- Lines a hollow steel shaft in a robot's forearm, so that the cables inside do not chafe.
- Datum: the shaft's rear end, positive forward.
- Shaft: 42.1 mm bore from 0 to 143.
- A gear sits on the rear end, with a 43 mm hole from −10 to 0. Behind it, eight screw heads stand from −10 to −14, their inner edges on a 44 mm circle. The cables must be kept off them.
- Inside: a 20 mm torch cable and four leads of 4 to 5 mm, which need at least 35 mm to lie loosely.
- The shaft turns ±155° at up to 420°/s, and the cables twist and slide in it.
- 1,500 a year.

The cables rub here at every roll, so the surface should be slippery, and smoother than bored steel. Nylon tube offers both, and only has to be sawn to length.

An outside of 42 mm slips into the 42.1 mm bore with a film of glue and also passes the gear's 43 mm hole. But 0.1 mm is little for nylon: stock tube can be further oversize than that, and a dry tube grows by some 0.6%, or 0.25 mm, in the damp of the air. So the tube must be ordered with an outside of 41.7 to 42.0 mm, gauged after it has lain in the shop's air, and the glue must be one that fills 0.2 mm a side. A 1.5 mm wall leaves 39 mm inside, 4 mm more than the cables ask.

The length is 156 mm. At the rear the guide runs to −16, which is 2 mm past the screw heads, so no cable can touch them. At the front it stops at 140, just inside the shaft's mouth. Tumbling breaks the sawn edges. I add no flange: glue over 140 mm of bore holds it, and a plain tube can go in from the rear after the gear is screwed on.

The model, in build123d:

```python
"""Cable guide. z runs forward from the guide's own rear end, which lies at -16 from the shaft's rear end."""

import math
from build123d import *

WAYS = {"+X": Vector(1, 0, 0), "-X": Vector(-1, 0, 0), "+Y": Vector(0, 1, 0), "-Y": Vector(0, -1, 0), "+Z": Vector(0, 0, 1), "-Z": Vector(0, 0, -1)}
GUIDE_D, GUIDE_WALL, GUIDE_LENGTH = 42, 1.5, 156


def spot(way, at, u=0, v=0):
    return Vector({"X": (at, u, v), "Y": (u, at, v), "Z": (u, v, at)}[way[1]])


def corner_points(outline):
    """For each corner of an outline: its point, or the start, middle and end of its arc."""
    for before, (u, v, radius), after in zip([outline[-1], *outline], outline, [*outline[1:], outline[0]]):
        corner = Vector(u, v)
        a, b = (Vector(*before[:2]) - corner).normalized(), (Vector(*after[:2]) - corner).normalized()
        half = math.acos(max(a.dot(b), -1)) / 2
        leg = radius / math.tan(half)
        yield [corner + a * leg, corner + (a + b).normalized() * (radius / math.sin(half) - radius), corner + b * leg] if radius else [corner]


def sketch(way, at, outline):
    """The face inside an outline, looking along way."""
    corners = [[spot(way, at, p.X, p.Y) for p in corner] for corner in corner_points(outline)]
    edges = []
    for corner, following in zip(corners, [*corners[1:], corners[0]]):
        edges += [Edge.make_three_point_arc(*corner)] if len(corner) == 3 else []
        edges.append(Edge.make_line(corner[-1], following[0]))
    face = Face(Wire(edges))
    return face if face.normal_at().dot(WAYS[way]) > 0 else -face


def turned_sides(profile):
    """The outside and the inside of a turned piece as (radius, z), with their chamfers."""
    outside, inside = profile
    loop = [*outside, *inside[::-1]]
    corners = []
    for before, (d, z, *bevel), after in zip([loop[-1], *loop], loop, [*loop[1:], loop[0]]):
        corner = Vector(d / 2, z)
        ends = [corner + (Vector(n[0] / 2, n[1]) - corner).normalized() * bevel[0] for n in (before, after)] if bevel else [corner]
        corners.append([(p.X, p.Y) for p in ends])
    return sum(corners[:len(outside)], []), sum(corners[len(outside):], [])[::-1]


def half_section(outside, inside=None):
    """The sketch that is revolved about Z."""
    outer, inner = turned_sides((outside, inside or [(0, outside[0][1]), (0, outside[-1][1])]))
    return sketch("-Y", 0, [(r, z, 0) for r, z in outer + inner[::-1]])


def sleeve(outer, inner, start, end):
    return half_section([(outer, start), (outer, end)], [(inner, start), (inner, end)])


with BuildPart() as guide:
    revolve(sleeve(GUIDE_D, GUIDE_D - 2 * GUIDE_WALL, 0, GUIDE_LENGTH), Axis.Z)

result = guide.part
```
